- The hollow upright shaft on which a ball launcher's head swings; 40 mm balls rise through it.
- Datum: underside of the lower bearing, z = 0.
- Bearings: bore 50 mm, at z 0 to 7 and 26 to 33. Both are pressed on before the shaft is built in.
- Toothed pulley: plastic, bore 50.32 mm, z 7 to 15.
- Head's neck: two halves close round 49.8 mm, z 37 to 56; two 4 mm pegs point inwards at z = 45, left and right.
- End stops: a 4 x 14 mm pin points rearwards at z = 18 and meets fixed lugs 34 mm from the axis.
- Home sensor: needs a 4 x 2 mm magnet facing rearwards at z = 23, its face 26.5 to 27 mm from the axis.
- Load: 1.3 N m of overhang, 1.5 N m of drive torque.
- 2,000 a year.

Balls of 40 mm need some play and the bearings allow 50, so the bore is 44 and the wall at the seats 3 mm. The overhang puts 1.3 / 0.026 = 50 N on each bearing, which is little; stiffness and true seats matter more. Aluminium tube, turned, gives both.

The diameters step so that everything goes on from its own end. A 53.5 mm collar from z = 15 to 26 is the shoulder for both: the upper bearing comes down onto it over the slimmer 49.8 mm nose, the pulley comes up against it, and the lower bearing follows. The bearing seats are 50.015 mm, a light press. Under the pulley a 50.4 mm knurl bites into its bore and carries the torque.

The collar also gives the stop pin a 4.75 mm thick wall; at 34 mm the full torque is 44 N on it. The magnet sits in a 2 mm pocket, flush at 26.75 mm. Cross holes of 4.1 mm take the neck's pegs, so the head can neither turn nor lift off.

The model, in build123d:

```python
"""Turret. The hollow shaft of the swing"""

import math
from build123d import *

BRIDGE_Z = 803
BRIDGE_H = 57
BRIDGE_TOP = BRIDGE_Z + BRIDGE_H
BEARING_D, BEARING_OD, BEARING_B = 50, 65, 7
BEARING_Z = [834, BRIDGE_TOP]
TURRET_BORE, TURRET_NOSE, TURRET_COLLAR, TURRET_KNURL, MAGNET_Z = 44, 49.8, 53.5, 50.4, 857
PULLEY_W = 8
SWING_PIN = (4, 14)
SWING_PIN_Z = 852
BEND_Z = 890
PEG_Y = -11
PEG_D = 4


def boss(d, z0, z1, draft=0.5):
    """A round of diameter d at z0 that narrows by the draft towards z1."""
    seat, high = Plane((0, 0, z0), x_dir=(1, 0, 0), z_dir=(0, 0, z1 - z0)), abs(z1 - z0)
    return Solid.make_cone(d / 2, d / 2 - high * math.tan(math.radians(draft)), high, seat) if draft else Solid.make_cylinder(d / 2, high, seat)


def rod(d, z0, z1):
    return boss(d, z0, z1, 0)


def turned(profile):
    """A body of revolution about Z through (diameter, z)."""
    with BuildPart() as body:
        with BuildSketch(Plane.XZ):
            Polygon(*[(d / 2, z) for d, z in profile], align=None)
        revolve(axis=Axis.Z)
    return body.part


def facing(point, way):
    """The place at this point whose Z looks that way."""
    return Plane(origin=point, z_dir=way).location


TURRET_H, COLLAR_FROM, COLLAR_TO = BEND_Z - BEARING_Z[0], BEARING_B + PULLEY_W, BEARING_Z[1] - BEARING_Z[0]
TURRET_SEAT = BEARING_D + 0.015  # m5
TURRET_LOWER = [(BEARING_D - 1, 0), (TURRET_SEAT, 0.5), (TURRET_SEAT, BEARING_B + 0.3), (TURRET_KNURL, BEARING_B + 0.8), (TURRET_KNURL, COLLAR_FROM), (TURRET_COLLAR, COLLAR_FROM)]
TURRET_UPPER = [(TURRET_NOSE - 1, TURRET_H), (TURRET_NOSE, TURRET_H - 0.5), (TURRET_NOSE, COLLAR_TO + BEARING_B + 1), (TURRET_SEAT, COLLAR_TO + BEARING_B), (TURRET_SEAT, COLLAR_TO), (TURRET_COLLAR, COLLAR_TO)]
MAGNET_D, MAGNET_T = 4, 2

with BuildPart() as turret:
    add(turned([(TURRET_BORE, 1), (TURRET_BORE + 2, 0), *TURRET_LOWER, *TURRET_UPPER[::-1], (TURRET_BORE, TURRET_H)]))
    with Locations(facing((0, 0, TURRET_H + PEG_Y), (0, 1, 0))):
        Cylinder(PEG_D / 2 + 0.05, BEARING_OD, mode=Mode.SUBTRACT)
    with Locations(facing((TURRET_COLLAR / 2, 0, MAGNET_Z - BEARING_Z[0]), (1, 0, 0))):
        Hole(MAGNET_D / 2 + 0.05, MAGNET_T)
    with Locations(facing((0, 0, SWING_PIN_Z - BEARING_Z[0]), (1, 0, 0))):
        add(rod(SWING_PIN[0], 0, TURRET_COLLAR), mode=Mode.SUBTRACT)

result = turret.part
```
